Two small servo motors in a robot's upper arm each drive a long HTD 5M belt, 9 mm wide and 1.7 mm thick over the tooth tips, to a 21-tooth pulley at 1.4:1. Design the pulley for the motor, 1,600 a year. From the motor's face, the 8 mm shaft has an 11 mm shoulder at 3.5 mm and ends at 17.5 mm, with an M3 thread in its end. Its key is 2 mm wide, 10 mm long and stands 0.8 mm proud. The belt runs from 8.5 to 17.5 mm. A separate disc closes the outer side at 18 mm; it guides that edge of the belt, and its screw clamps the pulley. The motor gives up to 1.4 N m, in both directions, at about 4,500 rpm.

The ratio fixes 15 teeth, which makes the pulley only 22.7 mm across. It is turned from 6061-T6, grooved and broached for the key.

It is 14.5 mm long, from the shaft's shoulder to 18 mm. It therefore stands 0.5 mm beyond the shaft's end, and the screw and disc press on the pulley, not on the shaft. This clamping replaces a set screw, which would have to go through the teeth of so small a pulley.

The teeth are 10 mm wide. Behind them, a 1 mm flange of 27.7 mm diameter rises 0.8 mm above the belt's back. A 17 mm hub, 3.5 mm long, carries the flange clear of the motor and rests on the shoulder.

The key sees 1,400 / 4 = 350 N. Over 8 mm of straight length and 0.8 mm of height that is 55 MPa, which the aluminium bears well. Above the keyway, 4.2 mm remain to the tooth grooves.

CAD program (build123d, mm):

```python
"""Wrist motor pulley. Its outer end, 18 mm from the motor's face, lies on z = 0, and z points toward the motor."""

import math
from typing import NamedTuple
from build123d import *

PITCH = {3: 0.5, 4: 0.7, 5: 0.8, 6: 1, 8: 1.25, 10: 1.5, 12: 1.75, 16: 2, 48: 1}


def spot(axis, u, v, h):
    return {"X": (h, u, v), "Y": (u, h, v), "Z": (u, v, h)}[axis[-1]]


def sign(way):
    return -1 if way[0] == "-" else 1


def facing(way, at, h, turn=0):
    """A place at height h along an axis, with its z pointing that way and its x turned from u toward v."""
    return Location(Plane(spot(way, *at, h), x_dir=spot(way, *polar(1, turn), 0), z_dir=spot(way, 0, 0, sign(way))))


def polar(r, angle, at=(0, 0)):
    return (at[0] + r * math.cos(math.radians(angle)), at[1] + r * math.sin(math.radians(angle)))


def ring(circle, count, start=0, at=(0, 0)):
    return [polar(circle / 2, start + 360 * k / count, at) for k in range(count)]


def swung(points, turn, at):
    """Points or circles, turned about the origin and then shifted."""
    return [(*polar(v, turn + 90, polar(u, turn, at)), *rest) for u, v, *rest in points]


def corners(*points):
    """An outline from its corners (u, v[, radius]), as the circles that round them, anticlockwise."""
    if sum(a[0] * b[1] - a[1] * b[0] for a, b in zip(points, [*points[1:], points[0]])) < 0:
        points = points[::-1]
    circles = []
    for before, (u, v, *r), after in zip([points[-1], *points], points, [*points[1:], points[0]]):
        arrive, leave = math.atan2(v - before[1], u - before[0]), math.atan2(after[1] - v, after[0] - u)
        turn = (leave - arrive + math.pi) % math.tau - math.pi
        r = math.copysign(r[0], turn) if r else 0
        circles.append((*polar(r / math.cos(turn / 2), math.degrees(arrive + turn / 2) + 90, (u, v)), r))
    return circles


def oblong(u0, u1, v0, v1, r=0):
    return corners((u0, v0, r), (u1, v0, r), (u1, v1, r), (u0, v1, r))


class Flat(NamedTuple):
    """A milled face, or with a cutter's diameter a pocket, entered from `way`; top and floor lie along that axis."""
    name: str
    way: str
    outline: list
    top: float
    floor: float
    cutter: float = 0


class Holes(NamedTuple):
    """Drilled, tapped or reamed holes; depth is that of the full size."""
    name: str
    way: str
    points: list
    top: float
    depth: float
    d: float
    kind: str = "drill"
    fine: float = 0

    def pitch(self):
        return self.fine or PITCH[self.d]

    def pilot(self):
        """The drill's diameter, and the depth of its full diameter."""
        if self.kind == "tap":
            return round(self.d - self.pitch() + 0.01, 1), self.depth + 3 * self.pitch()
        return (round(self.d - 0.2, 1), self.depth + 1) if self.kind == "ream" else (self.d, self.depth)

    def profile(self):
        d, depth = self.pilot()
        step = [(d / 2, -self.depth), (d / 2, -depth)] if d != self.d else []
        return [(0, 0), (self.d / 2, 0), (self.d / 2, -self.depth), *step, (0, -depth - d / 2 * math.tan(math.radians(20)))]


class Motor(NamedTuple):
    """A servo motor: flange face on z = 0, shaft toward +z, terminal box toward +x."""
    side: float
    length: float
    tail: float
    flange: float
    spigot: float
    spigot_h: float
    circle: float
    screw: int
    shaft: float
    shaft_h: float
    box: tuple  # height, width, and its ends behind the flange face
    watts: int
    torque: float
    brake: float
    grams: int
    seal: tuple = ()  # bore, outside and width of the radial shaft seal, where the shaft ends in grease

    def holes(self, at=(0, 0)):
        return ring(self.circle, 4, 45, at)

    def end_screw(self):
        return 5 if self.shaft > 12 else 3


class StrainWave(NamedTuple):
    """A hollow strain-wave reducer with its crossed rollers and two input bearings: output face on z = 0, input hub toward -z."""
    size: int
    flange: float
    body: float
    case_screws: tuple
    output: float
    output_holes: list
    output_screw: int
    length: float
    hollow: float
    hub: float
    hub_h: float
    front: str  # the wave generator's bearing in the output flange
    front_z: float
    rear: str  # and the one in the case, next to the pulley
    dowel: tuple
    grams: int

    def bearings(self):
        """Name, sizes, and the height of the face toward the pulley."""
        rear = INPUT_BEARINGS[self.rear]
        return (self.front, INPUT_BEARINGS[self.front], self.front_z), (self.rear, rear, 1 - self.length - rear[2])


CENTRE = (0, 0)
MOTOR_60 = Motor(60, 112, 60, 7, 50, 2.5, 70, 4, 11, 30, (12, 36, 88, 112), 200, 0.64, 1.3, 1300)
MOTOR_40 = Motor(40, 108, 40, 5, 30, 2.5, 46, 3, 8, 17.5, (12, 30, 88, 108), 150, 0.48, 0.6, 650)
INPUT_BEARINGS = {"6711": (55, 68, 7), "6812": (60, 78, 10), "6802": (15, 24, 5), "6804": (20, 32, 7)}
REDUCER_4 = StrainWave(32, 142, 120, (131, 12, 5), 92, ring(78, 12, 15), 6, 36, 48, 56, 26, "6711", -19, "6812", (0, 39), 3100)
REDUCER_5 = StrainWave(20, 90, 75, (82, 12, 3), 54, ring(42, 10, 54)[:8], 5, 24, 10.5, 17, 20, "6802", -17.5, "6804", (-21, 0), 800)
CENTRE_GEAR_BORE = 70
CENTRE_GEAR_KEY = (10, 3.3)
BELT_PITCH = 5
PULLEY_W = 10
GROOVE_DEPTH, GROOVE_R, GROOVE_TIP_R, GROOVE_TIP_AT = 2.16, 1.6, 0.48, 2.1  # HTD 5M
RIM_H, RIM_T = 2.5, 1  # the pulleys' flanges
ROLL_PULLEYS, WRIST_PULLEYS = (30, 48), (15, 21)
SET_SCREW = 4
WRIST_SHAFT = 8


def plane(axis, h):
    """The sketch plane across an axis at height h: (y, z) across X, (x, z) across Y, (x, y) across Z."""
    return {"X": Plane.YZ.offset(h), "Y": Plane.XZ.offset(-h), "Z": Plane.XY.offset(h)}[axis[-1]]


def tangents(circles):
    """The straight runs from each circle to the next: start, end, and the angle of their outward normal."""
    runs = []
    for (u0, v0, r0), (u1, v1, r1) in zip(circles, [*circles[1:], circles[0]]):
        out = math.atan2(v1 - v0, u1 - u0) - math.acos((r0 - r1) / math.hypot(u1 - u0, v1 - v0))
        runs.append((polar(r0, math.degrees(out), (u0, v0)), polar(r1, math.degrees(out), (u1, v1)), out))
    return runs


def contour(axis, h, circles):
    """A sketch drawn anticlockwise round circles (u, v, r) like a belt; a negative r is a hollow corner."""
    runs = tangents(circles)
    with BuildSketch(plane(axis, h)) as sketch:
        with BuildLine():
            for (u, v, r), (_, arrive, before), (leave, end, after) in zip(circles, [runs[-1], *runs], runs):
                if r:
                    turn = (after - before) % math.tau - math.tau * (r < 0)
                    ThreePointArc(arrive, polar(r, math.degrees(before + turn / 2), (u, v)), leave)
                Line(leave, end)
        make_face()
    return sketch.sketch


def shape(axis, h, outline):
    if len(outline) > 1:
        return contour(axis, h, outline)
    with BuildSketch(plane(axis, h)) as sketch:
        with Locations(outline[0][:2]):
            Circle(outline[0][2])
    return sketch.sketch


def pad(axis, outline, h0, h1, taper=0, edge=0, mode=Mode.ADD):
    """Extrudes an outline from h0 to h1, with draft, and rounds its far edge."""
    way = Vector(spot(axis, 0, 0, h1 - h0)).normalized()
    with BuildPart() as feature:
        extrude(shape(axis, h0, outline), abs(h1 - h0), dir=way)
        if taper:
            draft(feature.faces().sort_by(Axis((0, 0, 0), way))[1:-1], Plane(spot(axis, 0, 0, h0), z_dir=way), taper)
        if edge:
            fillet(feature.faces().sort_by(Axis((0, 0, 0), way))[-1].edges(), edge)
    add(feature.part, mode=mode)


def revolved(profile):
    with BuildPart() as feature:
        revolve(contour("Y", 0, corners(*profile)), Axis.Z)
    return feature.part


def turned(profile, axis="Z", at=(0, 0), mode=Mode.ADD):
    """Revolves a profile of (radius, height[, corner radius]) about an axis."""
    add(facing("+" + axis, at, 0) * revolved(profile), mode=mode)


def machine(cuts):
    """Takes a table of faces, pockets, bores and holes off the piece."""
    for cut in cuts:
        if isinstance(cut, Flat):
            pad(cut.way, cut.outline, cut.floor, cut.top, mode=Mode.SUBTRACT)
    cutters = [(cut, revolved(cut.profile())) for cut in cuts if not isinstance(cut, Flat)]
    if cutters:
        add([facing(cut.way, at, cut.top) * cutter for cut, cutter in cutters for at in cut.points], mode=Mode.SUBTRACT)


def key_size(d):
    """Width of the parallel key for a shaft, and depth of the hub's keyway, DIN 6885; hollow shafts take a smaller key."""
    return {8: (2, 1), 11: (4, 1.8), 16: (5, 2.3), 17: (3, 1.4), 19: (6, 2.8), 50: (4, 2.2), 56: (4, 1.8), CENTRE_GEAR_BORE: CENTRE_GEAR_KEY}[d]


def keyway(d, z0, z1):
    w, depth = key_size(d)
    pad("Z", oblong(0, d / 2 + depth, -w / 2, w / 2), z0, z1, mode=Mode.SUBTRACT)


def pulley_r(count):
    """Outside radius for a belt of HTD 5M."""
    return count * BELT_PITCH / math.tau - 0.57


class Pulley(NamedTuple):
    """A keyed pulley: teeth from z = 0, then a flange and a hub."""
    teeth: int
    bore: float
    hub: float
    hub_h: float
    clamped: bool = False  # by a screw in the shaft's end; the others have a set screw over the key
    way: str = "-Z"  # the side where the grooves are open
    top: float = 0

    def length(self):
        return PULLEY_W + RIM_T + self.hub_h

    def blank(self):
        r, bore, back = pulley_r(self.teeth), self.bore / 2, PULLEY_W + RIM_T
        hub = [(self.hub / 2, back), (self.hub / 2, self.length())] if self.hub_h else []
        return [(bore + 0.3, 0), (r, 0), (r, PULLEY_W), (r + RIM_H, PULLEY_W), (r + RIM_H, back), *hub, (bore, self.length()), (bore, 0.3)]

    def groove(self):
        """The groove on +x: a round root, flared flanks and rounded tips."""
        r = pulley_r(self.teeth)
        root, tip = r - GROOVE_DEPTH + GROOVE_R, r - GROOVE_TIP_R
        half = math.degrees(math.acos((root ** 2 + tip ** 2 - GROOVE_TIP_AT ** 2) / (2 * root * tip)))
        flank = swung([(r + 0.4, 1.5, 0), (tip, 0, -GROOVE_TIP_R)], half, CENTRE)
        return [*flank, (root, 0, GROOVE_R), *((u, -v, size) for u, v, size in flank[::-1]), (r + 5, 0, 0)]

    def set_screws(self):
        z, r = (self.length() - self.hub_h / 2, self.hub / 2) if self.hub_h > SET_SCREW else (PULLEY_W / 2, pulley_r(self.teeth))
        return [] if self.clamped else [Holes("set screw", "+X", [(0, z)], r, r - self.bore / 2 + 2.2, SET_SCREW, "tap")]


PULLEYS = {
    "Roll motor pulley": Pulley(ROLL_PULLEYS[0], MOTOR_60.shaft, 26, 10),
    "Roll pulley": Pulley(ROLL_PULLEYS[1], REDUCER_4.hub, 0, 0),
    "Wrist motor pulley": Pulley(WRIST_PULLEYS[0], MOTOR_40.shaft, 17, 3.5, True),
    "Bend pulley": Pulley(WRIST_PULLEYS[1], REDUCER_5.hub, 0, 0),
    "Cross shaft pulley": Pulley(WRIST_PULLEYS[1], WRIST_SHAFT, 12, 2.5),
}
p = PULLEYS["Wrist motor pulley"]

with BuildPart() as groove:
    pad("Z", p.groove(), 0, PULLEY_W)
with BuildPart() as wheel:
    turned(p.blank())
    with PolarLocations(0, p.teeth):
        add(groove.part, mode=Mode.SUBTRACT)
    keyway(p.bore, 0, p.length())
    machine(p.set_screws())

result = wheel.part
```
